- Holds a small motor in a toy drone's pod, and must come out again from outside, undamaged.
- Datum: the motor's front face, on its axis. The can is 7.0 mm across and 16 mm long, with a nose 2.5 mm across and 0.5 mm high.
- A propeller hub with a 3.4 mm neck turns from 0.8 mm above the face; its blades pass 1.8 mm above it.
- The pod's mouth is 4.0 mm below the face. Its bore is 8.81 ±0.045 mm from 6.9 to 9.1 mm below, and narrows at 10.9 mm.
- Two opposite air slots, 1.9 mm wide, go through the pod's wall from 9.1 mm down.
- The motor's foot stands on the pod, which takes any push.
- Upward: 0.25 N of thrust, and an estimated 24 N when a propeller is pulled off. Torque: 1.2 mN m.
- 200,000 a year.

Everything that pulls the motor up has to pass through this sleeve. A 1 mm lip over the can takes the pull, and two barbs under the tops of the air slots pass it to the pod. They overlap by 0.35 mm over a width of 1.6 mm, so 24 N presses with about 22 MPa. That is much for polypropylene, and I want it tested.

Press fits resist the torque: a 6.91 mm bore on the can and 8.9 mm outside in the pod, each 0.09 mm tight.

Each barb sits on a finger 6.2 mm long between two slits. The finger thins toward its tip, to 0.3 mm, which leaves up to 0.6 mm of room beside the can. The barb must bend by 0.35 mm, at about 2 % strain, which polypropylene stands. At the barb's catching edge, 4.85 mm from the finger's root, the room is 0.47 mm, and the tip, which swings further than the barb, needs about 0.53 mm and has 0.6 mm. A finger 4.7 mm long with 0.45 mm of room at its tip would have only 0.32 mm at the catching edge: it would meet the can before the barb is free, and the holder would come out only by force. Its strain would be about 4 %. The snap is to be tested too. Pressing both barbs in through the air slots frees the holder. It is injection moulded, with the slits formed by blades on the core pin.

The model, in build123d:

```python
"""Motor holder. To change a motor, its barbs are pressed in through the pod's air slots.

The propeller is toward +z, and z = 0 lies 2.5 mm above the motor's front face.
"""

import math
from build123d import *

WALL = 1.0
GRIP, GRIP_L = 0.09, 2.4  # press fits of the motor can and its holder: a parallel band, and draft beyond it
HOLDER_D, HOLDER_TOP, HOLDER_MOUTH = 8.9, -1.5, 5.2
POD_SLOT_TOP = -11.6
HOLDER_FOOT, BARB, BARB_W, BARB_LAND, CATCH_GAP = -13.2, 0.3, 1.6, 0.4, 0.25  # two barbs catch under the tops of the pod's air slots
FINGER_ROOT, FINGER_ANGLE, FINGER_ROOM, SLIT_W, SLIT_R, SLIT_DRAFT = -7, 54, 0.6, 1, 0.4, 3  # each barb is on a finger between two slits, with room to bend toward the can
MOTOR_D = 7
MOTOR_FACE = HOLDER_TOP - WALL


def tan(angle):
    return math.tan(math.radians(angle))


def both_sides(half):
    return [*half, *[(-x, y, r) for x, y, r in reversed(half) if abs(x) > 1e-6]]


def rounded(corners, plane=Plane.XY):
    """A polygon of corners (u, v, radius)."""
    with BuildSketch(plane) as outline:
        Polygon(*[c[:2] for c in corners], align=None)
        for u, v, radius in corners:
            if radius:
                fillet(outline.vertices().sort_by_distance((u, v, 0))[0], radius)
    face = outline.sketch.face()
    return face if face.normal_at().dot(plane.z_dir) > 0 else -face


def prism(points, plane, start, end):
    """A profile on a plane, drawn out from start to end along its normal."""
    with BuildPart() as body:
        extrude(rounded([(*p, 0)[:3] for p in points], plane.offset(start)), end - start, dir=plane.z_dir)
    return body.part


def turned(profile):
    """A profile of (radius, z) or (radius, z, rounding), revolved about z."""
    with BuildPart() as body:
        revolve(rounded([(*p, 0)[:3] for p in profile], Plane.XZ), Axis.Z)
    return body.part


def sectors(profile, angle):
    """A profile of (radius, z), revolved through an angle about z: once centred on +y, and once on -y."""
    with BuildPart() as body:
        for side in (90, -90):
            revolve(rounded([(*p, 0) for p in profile], Plane.XZ).rotate(Axis.Z, side - angle / 2), Axis.Z, angle)
    return body.part


def holder_bore():
    """The seat for the motor's 7 mm can: a parallel band under a lip, and a shallow bead that steadies the can further down."""
    seat, band, bead = (MOTOR_D - GRIP) / 2, MOTOR_FACE - 0.4 - GRIP_L, POD_SLOT_TOP + 0.6

    def drafted(z):
        return seat + (band - z) * tan(0.7), z

    return turned([(0, HOLDER_TOP), (HOLDER_MOUTH / 2, HOLDER_TOP), (HOLDER_MOUTH / 2 + 0.05, MOTOR_FACE), (seat - 0.05, MOTOR_FACE), (seat, MOTOR_FACE - 0.4), (seat, band),
                   drafted(bead + 0.9), (seat, bead + 0.6), (seat + 0.01, bead), drafted(bead - 0.5),
                   drafted(HOLDER_FOOT + 0.4), (drafted(HOLDER_FOOT)[0] + 0.15, HOLDER_FOOT), (0, HOLDER_FOOT)])


def finger_room():
    """The slits beside the holder's two fingers, and the room between each finger and the can."""
    can, mouth = MOTOR_D / 2, SLIT_W / 2 + (FINGER_ROOT - HOLDER_FOOT) * tan(SLIT_DRAFT)
    slit = prism(both_sides([(mouth, HOLDER_FOOT, 0), (SLIT_W / 2, FINGER_ROOT, SLIT_R)]), Plane.YZ, can - WALL, can + 2 * WALL)
    with BuildPart() as room:
        add(sectors([(can - WALL, FINGER_ROOT), (can, FINGER_ROOT), (can + FINGER_ROOM, HOLDER_FOOT), (can - WALL, HOLDER_FOOT)], FINGER_ANGLE))
        for side in (-1, 1):
            with PolarLocations(0, 2, 90 + side * FINGER_ANGLE / 2):
                add(slit)
    return room.part


outer, catch = HOLDER_D / 2, POD_SLOT_TOP - CATCH_GAP
widest, draft_from, tip = catch - BARB_LAND, POD_SLOT_TOP + GRIP_L, (outer - 0.05, HOLDER_FOOT)
back = [(outer - 0.4, HOLDER_FOOT), (outer - 0.4, catch)]
with BuildPart() as holder:
    add(turned([(0, HOLDER_FOOT), (outer - 0.25, HOLDER_FOOT), (outer, widest), (outer, draft_from),
                (outer - (HOLDER_TOP - draft_from) * tan(0.7), HOLDER_TOP, 0.4), (0, HOLDER_TOP)]))
    add(sectors([(outer, widest), tip, *back], FINGER_ANGLE))
    add(sectors([(outer + BARB, catch), (outer + BARB, widest), tip, *back], math.degrees(BARB_W / (outer + BARB))))
    add([holder_bore(), finger_room()], mode=Mode.SUBTRACT)

result = holder.part
```
